We need the board under the cushion of a folding transport seat, 400 a year.

Datum: the seat's fold axis; distances run forward, and the board rests 12.5 above the axis.
- Two rails, 10 wide, centred 185 either side of the middle, reach forward to 265. M5 screws go into them at 93 and 235.
- Two cross bars between the rails, level with them, stand at 78 and 168.
- Behind the axis the frame's inner faces are 192 from the middle. The seat folds up by 70 degrees, so whatever lies behind the axis swings down between them.
- The cushion is glued on top, and its cloth wraps the front and rear edges. With its hem it reaches 179 either side of the middle.
- Load: 1,200 N, up to 400 N of it ahead of the front bar.
- The front must not press into thighs or calves.
- Wiped with disinfectant, used in rain.

A flat board would end in a hard edge under the thighs. I bend the front down by 52 degrees round a 50 mm radius, with 20 mm straight beyond it, and round its corners. One hot bend over a form does that in ABS sheet, and at 400 a year no mould is needed.

The sheet is 8 thick. Ahead of the front bar it spans 360 between the rails. There 400 N spread across gives 18 N m on a strip 97 wide, or about 17 MPa, under half of what ABS bears. Further back the bars carry it.

It is 420 wide. From the rear edge to just ahead of the fold axis I cut it back to 380, so that it swings down between the frame's faces with 2 to spare on each side. The four screws are countersunk to lie flush beside the cushion: their heads start 179.4 from the middle, just outside its hem, so they can be driven once it is glued on.

CAD program (CadQuery, mm):

```python
"""Seat board. X runs rearward, Y up and Z across from the middle; the fold axis, the brief's datum, lies at SEAT_PIVOT (X, Y)."""

import math
import cadquery as cq


def polar(r, angle, about=(0, 0)):
    return (about[0] + r * math.cos(math.radians(angle)), about[1] + r * math.sin(math.radians(angle)))


SIDES = (-1, 1)  # the sitter's right, left
CLEARANCE = {3: 3.4, 4: 4.5, 5: 5.5, 6: 6.6, 8: 8.5, 12: 12.5}
SUNK_HEAD = 2.24  # ISO 10642 head, in diameters
BAR = 10
BAR_WIDTH = 25
RAIL_Y = 180
LOWER_Y = 192
SEAT_PIVOT = (-47, 477)
BOARD_SCREWS = (-282, -140)
BOARD, SEAT_HALF, SEAT_REAR, SEAT_NOSE, SEAT_DROP, SEAT_BEND, SEAT_TIP = 8, 210, -12, -374, 52, 50, 20
SEAT_UNDER = SEAT_PIVOT[1] + BAR_WIDTH / 2


def seat_line(lift=0):
    """The seat board's underside from its nose to its rear edge, or a line lift above it: nose, bend start, middle and end, rear."""
    centre = (SEAT_NOSE, SEAT_UNDER - SEAT_BEND)
    start, middle, end = (polar(SEAT_BEND + lift, 90 + a, centre) for a in (SEAT_DROP, SEAT_DROP / 2, 0))
    return polar(SEAT_TIP, 180 + SEAT_DROP, start), start, middle, end, (SEAT_REAR, SEAT_UNDER + lift)


def make_seat_board():
    nose, start, middle, end, rear = seat_line()
    top_nose, top_start, top_middle, top_end, top_rear = seat_line(BOARD)
    board = (
        cq.Workplane("XY")
        .moveTo(*nose)
        .lineTo(*start)
        .threePointArc(middle, end)
        .lineTo(*rear)
        .lineTo(*top_rear)
        .lineTo(*top_end)
        .threePointArc(top_middle, top_start)
        .lineTo(*top_nose)
        .close()
        .extrude(SEAT_HALF, both=True)
    )

    # rounded nose corners
    board = board.faces("<Y").edges("#Z").fillet(16)

    # notches at the rear corners
    top = cq.Plane((0, SEAT_UNDER + BOARD, 0), (1, 0, 0), (0, 1, 0))
    for s in SIDES:
        notch = (
            cq.Workplane(top)
            .polyline([
                (0, s * (LOWER_Y - 2)),
                (-50, s * (LOWER_Y - 2)),
                (-62, s * (SEAT_HALF + 5)),
                (0, s * (SEAT_HALF + 5)),
            ])
            .close()
            .extrude(-BOARD)
            .edges("|Y")
            .edges(">>X[1]")
            .fillet(6)
        )
        board = board.cut(notch)

    # countersunk screws into the rails
    return (
        board.copyWorkplane(cq.Workplane(top))
        .pushPoints([(x, s * (RAIL_Y + BAR / 2)) for x in BOARD_SCREWS for s in SIDES])
        .cskHole(CLEARANCE[5], SUNK_HEAD * 5, 90)
    )


result = make_seat_board()
```
